One 4.2 mm pan-head screw must keep each front wheel of a pool robot on its axle, through a part that we need 80,000 times a year. Heights are from the screw's seat, a boss 8.4 mm across inside the hollow axle, whose bore is 21 mm. The fixed bush round the axle ends at 12.8 mm, with a 20 mm hole in its lip, rounded to 1 mm at the outer edge; the turning wheel's hub ends at 12.5 mm as a ring from 30.3 to 35.6 mm across, and a rough gate mark on the wheel starts 25 mm from the axis. A side cover lies at 15.6 mm. The wheel may push outward with 75 N, the robot's whole weight, and everything runs in chlorinated salt water.

Only 2.8 mm lie between the bush and the side cover, too little for a flange with a screw head on top. So the part is a hat turned inside out: a cup goes down through the bush to the seat, and the screw head sits inside it, well below the cover.

The flange is 44 mm across and 2.2 mm thick. It covers the hub's ring, lies 0.3 mm off it and stays 3 mm clear of the gate mark. It also holds the bush in place. With 75 N spread round the hub, 6.7 mm out from the cup, the flange sees about 10 N/mm².

The wheel rubs on it in water, so I use acetal. It is moulded between two plates, parted at the outer face. The cup's 19.6 mm outside centres it in the bush, its floor is 2.5 mm thick, and radii ease the corners between floor, wall and flange.

The part in CadQuery (millimetres):

```python
"""Wheel disc. z points outward along the axle, and the screw's seat lies at z = 20."""

import cadquery as cq

WALL = 2.5
ROOT = 1
CLEAR = {2.9: 3.2, 3: 3.3, 3.5: 3.8, 4: 4.3, 4.2: 4.5}
WHEEL_W = 32.5
HUB_Z = 20
AXLE_D = 25

top, r = WHEEL_W + 0.3, AXLE_D / 2 - 2.7

# (radius, z) corners
corners = [
    (CLEAR[4.2] / 2, HUB_Z),
    (r - 0.4, HUB_Z),
    (r, top),
    (22, top),
    (22, top + 2.2),
    (r - 2.1, top + 2.2),
    (r - 2.5, HUB_Z + WALL),
    (CLEAR[4.2] / 2, HUB_Z + WALL),
]
profile = cq.Sketch().polygon(corners + corners[:1])
for k, radius in [(1, ROOT + 2.1), (2, ROOT), (5, ROOT + 2.1), (6, ROOT)]:
    corner = cq.selectors.NearestToPointSelector((*corners[k], 0))
    profile = profile.vertices(corner).fillet(radius).reset()

disc = cq.Workplane("XZ").placeSketch(profile).revolve(360, (0, 0, 0), (0, 1, 0))

result = disc
```
